A 4.3 kg battery lies on an aluminium tray in a mower that jolts over rough lawns. Something has to cushion it from below and keep it from rattling.

The battery's underside is 95 × 260 mm, with edges rounded to 5 mm. The tray is 98 mm wide inside. A strap over the top, with one screw at each end, pulls the battery down until 4.2 mm is left between it and the tray.

Four bolt heads stand up from the tray at 27.5 mm and 106 mm either side of the battery's centre. They are 10.5 mm across and 3.3 mm high, and must not touch the battery. Jolts reach about 5 g. Some damp gets in. One per mower, 300 a year.

Closed-cell EPDM foam doesn't soak up water and springs back. A sheet 6 mm thick, squeezed into the 4.2 mm gap, is compressed by 30%, so it keeps pressing on the battery after the strap is tight. The battery then rides 0.9 mm above the bolt heads.

The pad is die-cut, 90 × 254 mm, which drops into the tray without trimming. Four 14 mm holes clear the bolt heads.

A full sheet would make the strap pull harder than it has to. I cut out the middle, 50 × 170 mm, which takes away over a third of the area and the same share of the squeezing force. What remains is a frame under the battery's edges, about 13,800 mm². At 5 g the battery presses on it with 211 N, or 15 kPa.

CAD program (build123d, mm):

```python
"""Battery pad."""

from build123d import *

RAIL_Y = 106
TRAY_BOLT_XS = (-160, -105)
BATTERY_X = -132.5
BATTERY = (95, 260, 120)
PAD_T = 6

with BuildPart() as pad:
    with BuildSketch():
        RectangleRounded(BATTERY[0] - 5, BATTERY[1] - 6, 6)
        RectangleRounded(BATTERY[0] - 45, BATTERY[1] - 90, 10, mode=Mode.SUBTRACT)
        with Locations(*[(x - BATTERY_X, y) for x in TRAY_BOLT_XS for y in (-RAIL_Y, RAIL_Y)]):
            Circle(7, mode=Mode.SUBTRACT)
    extrude(amount=PAD_T)

result = pad.part
```
